The gripper of an underwater arm closes when a nut is drawn toward its gearmotor. This part turns the motor's rotation into that pull. Heights are from the gearbox face.

- Motor shaft: 4 mm across, 10.5 mm long, with a flat 1.5 mm from the axis over its last 7 mm. Torque 0.65 N m, 150 rpm.
- Two thrust ball bearings, 7 x 13 x 4.5, take the force both ways. Their outer washers rest on fixed walls at 2 and 15.5 mm.
- The bronze nut is 11.8 mm long. It starts at 18 mm and travels 8.8 mm in 3.5 s.
- With the nut drawn in, the hollow rod beyond it is open only to 34.5 mm.
- Pull up to 1,340 N. The grip must hold with the motor off.
- Greased, dry chamber. 200 a year.

8.8 mm in 3.5 s at 150 rpm asks for a 1 mm pitch, so a plain M6 thread does. Its lead angle is 3.4 degrees. Even greased to a friction of 0.10 the friction angle is 6.6, so the screw holds without power.

A 12 mm collar, 4.5 mm thick, fills the space between the two thrust bearings and passes the force both ways. The journals beside it are 6.99 mm.

The motor's shaft enters a reamed 4 mm socket, and an M3 set screw through the collar bears on its flat. The collar is the only place with enough metal for that thread. How well one screw keeps its hold under reversing torque is to be tested.

The weakest section is the 4.7 mm thread relief: 1,340 / 17.3 = 77 MPa of pull and 32 of shear, easy for 316. The screw ends at 34 mm, short of the rod's blind end. It is turned and threaded from bar.

The part in CadQuery (millimetres):

```python
"""Lead screw. Depths put the gearbox face at 278. In the solid z = 0 is the motor end, 2.2 mm from that face, and the thread points to -z."""

import cadquery as cq

EDGE = 0.3
SNUG = 0.01
GEAR_FACE = 278
GEAR_SHAFT_D = 4
GEAR_SHAFT_L = 10.5
RACE_D, RACE_OD, RACE_W, COLLAR_TOP, COLLAR_END = 7, 13, 4.5, 284.5, 289
GUIDE_TOP = 295
SCREW_D = 6
SCREW_END = 312
POINT = 0.3  # length of a drill's point, in diameters

SCREW_TOP, SOCKET_END = COLLAR_TOP - RACE_W + 0.2, GEAR_FACE + GEAR_SHAFT_L + 1
COLLAR_MID = (COLLAR_TOP + COLLAR_END) / 2

socket_r = GEAR_SHAFT_D / 2
race_r = (RACE_D - SNUG) / 2
collar_r = (RACE_OD - 1) / 2
screw_r = SCREW_D / 2
groove_r, groove_top, groove_width = 4.7 / 2, GUIDE_TOP - 1, 2
screw_edge = 0.6

# (radius, depth), from the bottom of the socket up and then down the outside
profile = [
    (0, SOCKET_END + POINT * GEAR_SHAFT_D),
    (socket_r, SOCKET_END),
    (socket_r, SCREW_TOP + EDGE),
    (socket_r + EDGE, SCREW_TOP),
    (race_r - EDGE, SCREW_TOP),
    (race_r, SCREW_TOP + EDGE),
    (race_r, COLLAR_TOP),
    (collar_r - EDGE, COLLAR_TOP),
    (collar_r, COLLAR_TOP + EDGE),
    (collar_r, COLLAR_END - EDGE),
    (collar_r - EDGE, COLLAR_END),
    (race_r, COLLAR_END),
    (race_r, groove_top - EDGE),
    (race_r - EDGE, groove_top),
    (groove_r, groove_top),
    (groove_r, groove_top + groove_width),
    (screw_r, groove_top + groove_width),
    (screw_r, SCREW_END - screw_edge),
    (screw_r - screw_edge, SCREW_END),
    (0, SCREW_END),
]

screw = (
    cq.Workplane("XZ")
    .polyline([(r, SCREW_TOP - depth) for r, depth in profile])
    .close()
    .revolve(360, (0, 0), (0, 1))
)

# M3 hole through one side of the collar, into the socket
collar_hole = (
    cq.Workplane("YZ", origin=(collar_r, 0, SCREW_TOP - COLLAR_MID))
    .circle(3 / 2)
    .extrude(-(collar_r - 1))
)

result = screw.cut(collar_hole)
```
